The lift carriage of a wafer robot joins four guide blocks, a ball nut and the gripper head. Datum is the plane of the blocks' faces, midway between them; depths run forward. Sizes in mm.

- Blocks: centres at ±52 across and ±70 up; each has four M5 threads, 32 across × 36 up, 9 deep.
- Ball screw: 16 diameter, upright, at depth 24. Its nut enters from below, with a body 28 × 47 and a flange for four M5 screws, 33 across × 19 in depth. Thrust up to 2100 N.
- Head: back face at depth 68, held by M6 screws at 138 × 64.
- Room: a channel 156 wide. A cover 120 wide closes its front at depths 58 to 60.
- Rubber buffers above and below leave 770 between them, for a stroke of 550.

The head weighs 14 kg with its jaws, centred at depth 350; a 5 kg batch hangs at 653. Some acid fumes. We make 12 a year.

Everything that the lift carries meets in this piece, so I mill it from one block of 6061. The four guide seats then lie in one plane, and the nut's bore is cut square to its flange face.

- **Height:** 220 mm, which is the 770 mm between the buffers less the 550 mm stroke. The carriage itself is the stop.
- **Width and thickness:** 152 mm leaves 2 mm a side in the channel. At 48 mm thick, the screw's axis runs in the middle, and the 28.2 mm nut bore has 9.9 mm of metal before and behind it. Above the nut the bore narrows to 20 mm, 2 mm clear of the screw.
- **Ears:** two, 14 mm wide, reach 20 mm forward past the cover's edges with 2 mm to spare and carry the head.
- **Guide screws:** sixteen, with heads sunk 26 mm. The 22 mm left under them lets a 30 mm screw enter the block by 8 mm.
- **Finish:** acid fumes pit bare 6061, so after milling the carriage is anodised 0.02 mm thick and sealed, with its threads plugged. Half of the coat grows outward and narrows the nut's bore by 0.02 mm; milled 0.2 mm wider than the nut, the bore has room for it.

About the screw, head and batch exert 9.81 × (14 × 0.326 + 5 × 0.629) = 76 N m. Over blocks 140 mm apart, this loads each by 76 / 0.14 / 2 = 270 N.

The model, in OpenSCAD:

```openscad
// Carriage, lying on its back: x runs across, y up, and z is the depth forward from the blocks' faces.
// Sizes are as milled, before it is anodised 0.02 thick and sealed with its threads plugged.

$fn = 96;
eps = 0.01;

clear_5 = 5.5;  // ISO 273 medium
guide_height = 30;
guide_screws = [32, 36];
lift_rail_x = 52;
screw_out = 54;
carriage = [152, 220, 48];
lift_block_span = 140;
ear = 20;
head_screws = [138, 64];
nut_screws = [33, 19];
carriage_grip = 22;

w = carriage[0];
h = carriage[1];
t = carriage[2];
axis = screw_out - guide_height;

// The four corners of a rectangle.
function grid(size, middle = [0, 0]) =
    [for (i = [-1, 1], k = [-1, 1]) middle + [i * size[0], k * size[1]] / 2];

carriage_screws = [
    for (middle = grid([2 * lift_rail_x, lift_block_span]))
        each grid(guide_screws, middle)
];

// A hole down from a face at z = top.
module drill_down(at, top, d, depth) {
    translate([at[0], at[1], top - depth])
        cylinder(d = d, h = depth + eps);
}

// A hole along +y from the face at y = -h / 2.
module drill_along(x, z, d, depth) {
    translate([x, -h / 2 - eps, z])
        rotate([-90, 0, 0])
            cylinder(d = d, h = depth + eps);
}

difference() {
    union() {
        translate([-w / 2, -h / 2, 0])
            cube(carriage);

        // ears pass beside the mast's cover
        ear_width = w - head_screws[0];
        for (x = [-1, 1] * head_screws[0] / 2)
            translate([x - ear_width / 2, -45, t - 1])
                cube([ear_width, 90, ear + 1]);
    }

    for (at = carriage_screws) {
        drill_down(at, t, clear_5, t + eps);
        drill_down(at, t, 10, t - carriage_grip);
    }
    for (at = grid(head_screws))
        drill_down(at, t + ear, 6, 20);

    drill_along(0, axis, 20, h + eps);
    drill_along(0, axis, 28.2, 50);
    for (at = grid(nut_screws))
        drill_along(at[0], axis + at[1], 5, 14);
}
```
